Liquid spilled into the heated bay of a bench tube heater must not creep out between the bay's liner and the deck above it. Measured from the bay's centre, the liner's flat top is 79.7 × 55.7 mm outside and 75.2 × 51.2 inside; the deck's underside lies 2 mm above it, with an opening of about 75 × 51. Four bosses under the deck at (±20, ±34), 7.9 mm across their roots, limit the room outside. The liner may reach 100 °C, only light screws pull it up, and the seal has to stay on the deck while the liner is offered up from below. Yearly need: 5,000.

The closing force is small and the two faces are mouldings, so a soft closed-cell silicone foam suits better than solid rubber: it follows uneven faces and stands the heat. An adhesive face holds it to the deck during assembly.

A thickness of 3 mm in a 2 mm gap gives a squeeze of one third. The outline is 83 × 59 mm, 1.6 mm beyond the liner on each side, which covers errors in placing and still clears the bosses' roots by about 0.5 mm. The 75.5 × 51.5 mm window sits just behind the liner's inner edge, so the foam does not stand in the block's way.

That leaves a plain frame 3.75 mm wide with rounded corners, which a steel-rule die cuts in one stroke.

The part in build123d (millimetres):

```python
"""Deck seal."""

from build123d import *

SEAL_T = 3
SEAL_OUTLINE = (83, 59, 7)
SEAL_WINDOW = (75.5, 51.5, 3.25)

with BuildPart() as seal:
    with BuildSketch():
        RectangleRounded(*SEAL_OUTLINE)
        RectangleRounded(*SEAL_WINDOW, mode=Mode.SUBTRACT)
    extrude(amount=SEAL_T)

result = seal.part
```
